The bottom plate of a clamped ion-source stack takes the push of three disc springs and admits the gas. Measure from its top face, which bears on a disc 44.2 mm across. A recess in the disc's underside, 28.2 mm across and 0.6 mm deep, is open to this plate.

The springs, 6.35 mm outside, press upward with 130 N each, 18.2 mm from the axis at 110°, 230° and 350°, round 2.85 mm screws. An alumina washer, 28 × 22 × 1.5 mm, must lie in this plate and rise 0.5 mm above the top face, to centre the disc above. A gas distributor's underside hangs 0.15 mm above that face; gas comes from below on the axis, up to 15 sccm at under 1 kPa, and must spread beneath it. A live pin of 3.175 mm passes at 300°, also 18.2 mm out, and needs 0.5 mm of clearance with the plate 0.5 mm off centre. The springs bear 650 °C at most, so the plate should radiate well. Build rate is 200 a year, for use in vacuum.

One recess does two jobs. Cut 28.2 mm across and 1 mm deep, it seats the washer so that 0.5 mm stands proud, and it forms a gas space 1.15 mm high under the distributor.

The plate is 2 mm thick, which leaves a 1 mm floor. The springs' inner edges lie 15.0 mm from the axis and the recess ends at 14.1 mm, so they press on the full thickness. Screw holes are 3.2 mm.

The 2.5 mm inlet has an area of 4.9 mm². At 15 sccm it takes roughly 70 Pa with cold gas and about twice that with hot, far below the supply's 1 kPa.

The pin's hole is 5.5 mm, for 1.16 mm all round, or 0.66 mm at the worst offset. It leaves 1.15 mm of metal to the plate's edge.

I use 304 stainless, turned and parted from bar, ground on the parted face and drilled in a jig. Blackening helps it shed heat, which the springs need.

CAD program (CadQuery, mm):

```python
"""Lower retainer. Its underside is at Z = 0; the top face, the brief's datum, is at Z = 2."""

import cadquery as cq

STACK_R, STACK_ANGLE, STACK_COUNT = 18.2, 110, 3
KEY_ANGLE = 300  # the live pin
RING_D = 28
RING_SEAT_D = RING_D + 0.2
RETAINER_D, LOWER_T = 44.2, 2
RETAINER_HOLE = 3.2
CONTACT_HOLE = 5.5
INLET_D, PLENUM_DEPTH = 2.5, 1  # the plenum's floor seats the lower alumina washer

result = (
    cq.Workplane("XY")
    .circle(RETAINER_D / 2)
    .extrude(LOWER_T)
    .faces(">Z")
    .workplane()
    .cboreHole(INLET_D, RING_SEAT_D, PLENUM_DEPTH)
    .polarArray(STACK_R, STACK_ANGLE, 360, STACK_COUNT)
    .hole(RETAINER_HOLE)
    .polarArray(STACK_R, KEY_ANGLE, 360, 1)
    .hole(CONTACT_HOLE)
)
```
